Three drive shoes in a tapping chuck press outward under torque, and this part must hold them in and close the grease chamber round them. It slides from the front over a 29.95 mm seat against a shoulder; a ring holds its other end 17 mm ahead. The shoes have crowns of 15.01 mm radius, centred 8.5 mm from the shoulder, and push with up to 1,500 N each. Two 1 mm O-rings, 30.5 mm across when free, lie in grooves in the seat, 1.8 and 15.2 mm from the shoulder. The outside meets coolant and chips and may be 38 mm across at most. The yearly need is 1,500.

The shoes bear on the bore with their full thrust, so the bore has to be hard and accurate. I turn the sleeve from 100Cr6 bearing tube, harden it and grind the bore to 30 mm. That gives 0.05 mm of play on the seat and lets the 15.01 mm crowns spring the wall slightly, so the drive has no slack.

The wall is 2 mm, for an outside diameter of 34 mm, well inside the room allowed. The sleeve is 17 mm long and fills the space between shoulder and ring.

It has to pass over two O-rings that stand at 30.5 mm. The rear end of the bore therefore opens to 30.8 mm with a 20 degree lead-in 1.1 mm long, which closes the rings without cutting them. Blackening gives the outside some protection against coolant.

The part in OpenSCAD (millimetres):

```openscad
// Sleeve.

$fn = 96;

EDGE = 0.4;
LEAD = 0.4;  // 20 degree lead-in for O-rings
LEAD_L = 1.1;
SLEEVE_D = 34;
SLEEVE_L = 17;
SLEEVE_BORE = 30;

// Revolves a section given as [diameter, z] corners.
module turn(corners) {
    rotate_extrude()
        polygon([for (c = corners) [c[0] / 2, c[1]]]);
}

module sleeve() {
    turn([
        [SLEEVE_BORE + 2 * LEAD, 0],
        [SLEEVE_D - 2 * EDGE, 0],
        [SLEEVE_D, EDGE],
        [SLEEVE_D, SLEEVE_L - EDGE / 2],
        [SLEEVE_D - EDGE, SLEEVE_L],
        [SLEEVE_BORE, SLEEVE_L],
        [SLEEVE_BORE, LEAD_L]
    ]);
}

sleeve();
```
